- Joins a plastic blade disc to the shaft of a mower's cutting motor.
- Datum: upper face of the disc, z 0; the shaft's axis.
- Shaft: 8 across, ending at z -2.5, with a flat 3.5 from the axis and 4.2 long, centred at z 4.
- Disc: 3 thick, central hole 11.1, three 4.5 holes at radius 9.75, at 30°, 150° and 270°; M4 x 10 screws come from below.
- Room: the motor's cup at z 9; fixed screw heads hang to z 6.6 from radius 15.2 outward.
- Motion: 3,500 rpm, 0.2 N m peak, with blows when a blade meets a stone.
- Must come off for service; wet clippings; 30,000 a year.

Threads that take blows and a close bore call for metal, so the hub is turned from aluminium bar. It doesn't rust in wet clippings and adds little to the spinning mass.

The body is 27 across and 8 high. That leaves 1 mm under the cup and 1.7 mm beside the fixed screw heads. The bore is 8 mm, reamed, with a 0.4 lead-in at the top.

An M4 set screw enters from the side at z 4 and bears on the shaft's flat. At 3.5 mm from the axis, 0.2 N m puts a side force of 57 N on its tip. It sits at 90°, midway between two of the disc screws, so the threads don't meet.

A spigot of 11 mm, 2.5 long, centres the disc. It is shorter than the disc is thick, so the screws clamp on the flat face. They pass 3 mm of disc and hold in 7 mm of thread.

CAD program (CadQuery, mm):

```python
"""Disc hub. A set screw holds it in the notch of the motor's shaft."""

import cadquery as cq

HUB_D, HUB_L, HUB_SPIGOT_D, HUB_SPIGOT_L, HUB_BORE, HUB_PCD = 27, 8, 11, 2.5, 8, 19.5
HUB_EDGE = 0.3
HUB_LEAD_IN = 0.4


hub = (
    cq.Workplane("XZ")
    .polyline([
        (HUB_BORE / 2, -HUB_SPIGOT_L),
        (HUB_SPIGOT_D / 2 - HUB_EDGE, -HUB_SPIGOT_L),
        (HUB_SPIGOT_D / 2, HUB_EDGE - HUB_SPIGOT_L),
        (HUB_SPIGOT_D / 2, 0),
        (HUB_D / 2 - HUB_EDGE, 0),
        (HUB_D / 2, HUB_EDGE),
        (HUB_D / 2, HUB_L - HUB_EDGE),
        (HUB_D / 2 - HUB_EDGE, HUB_L),
        (HUB_BORE / 2 + HUB_LEAD_IN, HUB_L),
        (HUB_BORE / 2, HUB_L - HUB_LEAD_IN),
    ])
    .close()
    .revolve(360, (0, 0, 0), (0, 1, 0))
    .faces(">Z")
    .workplane(origin=(0, 0, 0))
    .polarArray(HUB_PCD / 2, 30, 360, 3)
    .hole(4)  # M4
)
set_screw = cq.Workplane("XZ", origin=(0, 0, HUB_L / 2)).circle(4 / 2).extrude(-HUB_D)  # M4

result = hub.cut(set_screw)
```
